This output gear turns a robot's right mop pad. When the motor reverses, it must also lift the pad, with no other actuator. z points down from the gearbox's upper inner face.

- Input: a nylon pinion with 14 teeth, module 0.7 and shift +0.3, 23.1 mm away, at z = 0.6 to 4.2. Ratio 52:14.
- Two bearings, 17 x 26 x 5 mm, at z = -5 to 0 and 8.8 to 13.8.
- A 12 mm spindle slides through the gear. Its cross pin, 2.5 x 16 mm, is at z = -6 with the pad on the floor; it may sink 1.5 mm further and must rise 10.5 mm.
- Mopping is clockwise seen from above. In reverse, a friction brake holds the spindle still.
- A sprung cam comes down on the gear's upper end at z = -21.6. Its two helical teeth, 6.15 to 8.4 mm from the axis, turn with the gear and reach down into it to push the pin back down. Above z = -5 the room's radius is 10.2 mm, narrowing to 10 mm at that end.
- Torque 0.16 N m, peak 0.3, at 180 rpm. Damp.

Make 300,000 a year.

The held spindle is the key to the lift: if the gear turns under it, a ramp can raise the pin. So the gear has a long hollow hub with two helical ramps, one for each end of the pin. Each climbs 12 mm in 140 degrees: 1.5 mm of free play and 10.5 mm of lift.

Between the ramps stand two posts. Mopping, they push the pin round. At 0.3 N m and 7 mm radius each takes 0.3 / (2 × 0.007) = 21 N. Behind each driving face rises the high end of the other ramp, so the thin post isn't bent by this.

Acetal suits the sliding pin and the nylon pinion, and it takes up little water. Ramps and posts open upward, so the whole piece moulds without side cores.

The bearings are pressed on seats of 17.08 mm at both sides of the teeth. The hub above is slightly thinner and tapers, so its bearing passes over it. The bore is 12.2 mm and widens toward both ends.

The model, in CadQuery:

```python
"""Right mop gear."""

from math import acos, cos, degrees, pi, radians, sin, tan
import cadquery as cq


def polar(r, angle, about=(0, 0)):
    return about[0] + r * cos(radians(angle)), about[1] + r * sin(radians(angle))


DRAFT = 0.6
CORNER = 0.9
GEAR_ROOM = 8.8
PLANE_A = (0.6, 4.2)
SHIFT = 0.3
BACKLASH = 0.07
PRESS = 0.04  # on the radius of the bearing seats; the rings also lie between shoulders
FIRST = (0.5, 12, 36)
SECOND = (0.6, 14, 38)
MOP_STAGES = [FIRST, SECOND, (0.7, 14, 52)]
UPRIGHT_Z = 38.8
LIFT = 10.5
SPINDLE_R = 6
CROSS_PIN_Z = 44.8
RAMP = 140
CAM_FLOAT = (-1.5, 2.1)
CAM_Z = (61.9, 63.3)


def teeth(module, count, shift, start, end):
    """A 20 degree involute gear with a tooth on +x."""
    pitch = module * count / 2
    base, tip, root = pitch * cos(radians(20)), pitch + module * (1 + shift), pitch - module * (1.25 - shift)
    involute = lambda r: tan(acos(min(base / r, 1))) - acos(min(base / r, 1))
    half = lambda r: degrees((module * (pi / 2 + 2 * shift * tan(radians(20))) - BACKLASH) / (2 * pitch) + involute(pitch) - involute(r))
    flank, arcs = (root, (max(root, base) + tip) / 2, tip), []
    for k in range(count):
        arcs.append([polar(r, 360 * k / count - half(r)) for r in flank])
        arcs.append([polar(r, 360 * k / count + half(r)) for r in flank[::-1]])

    profile = cq.Workplane("XY", origin=(0, 0, start)).moveTo(*arcs[0][0])
    for arc, following in zip(arcs, arcs[1:]):
        profile = profile.threePointArc(arc[1], arc[2]).lineTo(*following[0])
    return profile.threePointArc(arcs[-1][1], arcs[-1][2]).close().extrude(end - start)


def turned(*corners):
    """A solid of revolution about Z from corners (radius, z)."""
    return cq.Workplane("XZ").polyline(corners).close().revolve(360, (0, 0), (0, 1))


PIN_Z = UPRIGHT_Z - CROSS_PIN_Z


def above_ramp(z, half_width):
    """All that lies above a ramp which starts at z and climbs through RAMP degrees, between the two posts of the mop gear's hub."""
    pitch, spare, top = (LIFT - CAM_FLOAT[0]) * 360 / RAMP, 18, UPRIGHT_Z - CAM_Z[0]
    low = cq.Vector(0, 0, z - pitch * (RAMP + spare) / 360)
    helix = lambda r: cq.Wire.makeHelix(pitch, pitch * (RAMP + 2 * spare) / 360, r, low, cq.Vector(0, 0, 1), lefthand=True).Edges()[0]
    surface = cq.Face.makeRuledSurface(helix(5.6), helix(10))
    ramp = cq.Workplane(obj=cq.Solid.extrudeLinear(surface, cq.Vector(0, 0, -30)))
    ramp = ramp.rotate((0, 0, 0), (0, 0, 1), RAMP + spare)

    far_wall = [polar(half_width, RAMP + 90, polar(r, RAMP)) for r in (12, 3)]
    between = (
        cq.Workplane("XY", origin=(0, 0, top))
        .polyline([(3, -half_width), (12, -half_width), (12, 12), (-6, 12), *far_wall])
        .close()
        .extrude(-top, taper=DRAFT)
    )
    return ramp.intersect(between)


RAMP_GAP = 1.62  # from the cross pin's middle to a ramp, along the spindle


def make_right_mop_gear():
    """Mopping, the hub's two posts drive the spindle's cross pin. Turning back, the friction brake holds the spindle and the ramps run under the pin and lift it."""
    top = UPRIGHT_Z - CAM_Z[0]
    post_end = top - CAM_FLOAT[0]
    seat = 8.5 + PRESS
    bore = SPINDLE_R + 0.1

    hub = turned(
        (0, post_end),
        (8.48 - (-2.5 - post_end) * tan(radians(1)), post_end),
        (8.48, -2.5),
        (seat, -2.5),
        (seat, 0),
        (9.8 - PLANE_A[0] * tan(radians(5)), 0),
        (9.8, PLANE_A[0]),
        (9.8, PLANE_A[1]),
        (9.8 - (GEAR_ROOM - PLANE_A[1]) * tan(radians(DRAFT)), GEAR_ROOM),
        (seat, GEAR_ROOM),
        (seat, GEAR_ROOM + 5),
        (0, GEAR_ROOM + 5),
    )
    part = teeth(MOP_STAGES[2][0], MOP_STAGES[2][2], -SHIFT, *PLANE_A).union(hub)

    # The sharp inside corner in which the hub stands on the gear
    part = part.edges(
        cq.selectors.BoxSelector((-10, -10, PLANE_A[1] - 0.01), (10, 10, PLANE_A[1] + 0.01))
    ).fillet(CORNER)

    part = part.cut(
        turned(
            (0, top),
            (bore + (PLANE_A[1] - top) * tan(radians(0.75)), top),
            (bore, PLANE_A[1]),
            (bore + (GEAR_ROOM + 5 - PLANE_A[1]) * tan(radians(1)), GEAR_ROOM + 5),
            (0, GEAR_ROOM + 5),
        )
    )

    ramp = above_ramp(PIN_Z - CAM_FLOAT[0] + RAMP_GAP, 1.55)
    return part.cut(ramp).cut(ramp.rotate((0, 0, 0), (0, 0, 1), 180))


result = make_right_mop_gear()
```
